Little of a bowl feeder's vibration may reach its stand. Please design the isolator for its four feet, 1,200 pieces a year.

Heights are from the stand. Below is a flat steel tab, 25 mm wide, with its upper face at 3 mm. Above is a steel disc, 24 mm across, with its underside at 16 mm. Both are centred on the foot's axis as far as your part is concerned. The isolator is their only link, so it must also carry the tab when the machine is lifted.

The machine weighs 40 kg and holds up to 3 kg of parts, shared by four feet. It works at about 130 Hz and should bounce on its feet far below that. It runs two shifts a day, indoors and dry, at 0 to 40 °C.

A plain solid block of natural rubber does this job. It is moulded between tab and disc and bonds to both as it cures. No screw passes through, so no metal carries the vibration across.

The block fills the 13 mm between the two steel faces and matches the 24 mm disc. A full machine puts 43 × 9.81 / 4 = 105 N on each foot, or 105 / 452 mm² = 0.23 MPa, which is light for rubber.

I estimate that the machine will bounce at about 20 Hz, still to be tested. At 130 Hz the feet would then pass on 1 / ((130/20)² − 1), or about 2.4 % of the shaking force.

The side tapers by 1°, so that the block leaves its mould. It is widest at the tab, 24.5 mm, and still lies within the tab's 25 mm.

The part in build123d (millimetres):

```python
"""Foot rubber. The isolator, bonded between tab and disc; on the four the machine bounces at about 20 Hz, far under its working frequency.
z = 0 is the tab's upper face, 3 mm above the stand."""

import math
from build123d import *

FOOT_H = 19
TAB_T = 3
RUBBER_D, RUBBER_DRAFT = 24, 1
STUD_DISC_T = 3
RUBBER_H = FOOT_H - TAB_T - STUD_DISC_T
LOW = (Align.CENTER, Align.CENTER, Align.MIN)


def tan(angle):
    return math.tan(math.radians(angle))


with BuildPart() as rubber:
    Cone(RUBBER_D / 2 + RUBBER_H * tan(RUBBER_DRAFT), RUBBER_D / 2, RUBBER_H, align=LOW)

result = rubber.part
```
